A set screw loads a stack of disc springs, which press a roller carrier against a moving strut. A small piece is needed between screw and stack, to spread the load and keep the discs in line.

Datum: the face on which the first disc rests; distances run toward the carrier.
- The discs are 10 mm outside and 4.2 mm in the bore. The stack is 6.8 mm long when set and 8.5 mm when free.
- The carrier's wall behind the stack is 2 mm thick, with a 4.2 mm hole on the same axis. Discs and carrier must stay in line when the stack is free.
- With the stack set, the carrier's rollers cut into the line of the carrier's hole from 12.5 mm on.
- The pocket is 10.8 × 10.6 mm.
- The M5 screw turns against the back with 450 N.
- Annual quantity: 1,800.

The piece is a flange with a long spigot, turned and parted off in one go. Brass C360 machines quickly and lets the steel screw turn against it without seizing. Pressure under the screw's 3.5 mm flat point is about 450 / 9.6 = 47 MPa, which brass carries.

The flange is 10.2 mm across and slides in the pocket with 0.2 mm to spare on the tighter sides. It is 2.5 mm thick. The first disc is coned and stands on its 10 mm outer rim, which would overhang a 9.8 mm flange by 0.1 mm all round, so the 450 N would land on the flange's corner. At 10.2 mm the flange backs the rim even with the disc 0.1 mm off centre.

The spigot is 4.0 mm across, 0.1 mm clear all round in discs and carrier. Its length is bounded at both ends. With the stack free it must pass 8.5 + 2 = 10.5 mm to stay through the carrier's wall, and with the stack set it must stop before 12.5 mm. At 10.8 mm it does both. A 0.4 mm chamfer leads it in.

The model, in build123d:

```python
"""Spring seat. Z = 0 is the face on which the first disc rests; the carrier lies toward -Z."""

from build123d import *

SPRING_SEAT_T = 2.5
DISC = (10, 4.2, 0.6)
STACK = 6.8
LEAD_IN = 0.4


def turned(outline):
    """Revolves corners (radius, z) about Z; a third number bulges the edge that ends there with that radius."""
    with BuildSketch(Plane.XZ) as sketch:
        with BuildLine():
            for a, b in zip(outline, [*outline[1:], outline[0]]):
                if len(b) > 2:
                    RadiusArc(a[:2], b[:2], b[2])
                else:
                    Line(a[:2], b[:2])
        make_face()
    return revolve(sketch.sketch, Axis.Z)


SPIGOT_R, SPIGOT_END = DISC[1] / 2 - 0.1, -STACK - 4  # the seat's spigot guides the discs, and stays in the carrier when they are slack
FLANGE_R = DISC[0] / 2 + 0.1  # backs the first disc's outer rim, even with the disc off centre by its play on the spigot
SPRING_SEAT = [(0, SPIGOT_END), (SPIGOT_R - LEAD_IN, SPIGOT_END), (SPIGOT_R, SPIGOT_END + LEAD_IN), (SPIGOT_R, 0), (FLANGE_R, 0), (FLANGE_R, SPRING_SEAT_T), (0, SPRING_SEAT_T)]
outline = SPRING_SEAT

with BuildPart() as part:
    turned(outline)

result = part.part
```
